- Fills the gap between a frame rail and the side wall of a sheet-metal box that slides over two such rails.
- Gap: 0.76 mm on each side.
- Datum: the outside of the box's rear wall, at the rail's mid-height. Three M8 bolts pass through wall, gap and rail 22, 64 and 120 mm forward of it.
- The rail is 50 mm high with 2 mm corner radii, and ends 148 mm forward of the datum.
- The part goes in from the rear, after the box is in place.
- Bolt clamping only; aluminium on both sides, outdoors.
- 240 a year.

Without a filler, the bolts would draw each side wall in by 0.76 mm and strain the box's seams. Loose washers would do the same job, but three of them would have to be held in a gap that no finger enters. One strip with three holes slides in from behind and lines up with the first bolt.

It is laser-cut from 0.76 mm 5052, the same metal family as its neighbours, so it starts no corrosion between them. At 46 mm high it covers just the flat of the rail between the corner radii. It is 140 mm long, from 1 to 141 mm, and so supports the wall round all three bolts and ends before the rail does. The holes are 9 mm, and the corners are rounded to 3 mm.

The model, in FreeCAD:

```python
"""Rail shim."""

import FreeCAD as App
import Part
from FreeCAD import Vector

CLEAR = {3: 3.4, 4: 4.5, 5: 5.5, 6: 6.6, 8: 9, 12: 12.5}  # screw clearance holes
BOX_BOLTS_X = (22, 64, 120)
SHIM_T = 0.76
SHIM = (140, 46)


def make_rail_shim():
    middle = (BOX_BOLTS_X[0] + BOX_BOLTS_X[-1]) / 2
    part = Part.makeBox(SHIM[0], SHIM[1], SHIM_T, Vector(middle - SHIM[0] / 2, -SHIM[1] / 2, 0))
    upright = [e for e in part.Edges if e.BoundBox.ZLength > SHIM_T / 2]
    part = part.makeFillet(3, upright)
    for x in BOX_BOLTS_X:
        part = part.cut(Part.makeCylinder(CLEAR[8] / 2, SHIM_T + 2, Vector(x, 0, -1)))
    return part


result = make_rail_shim()
Part.show(result)
```
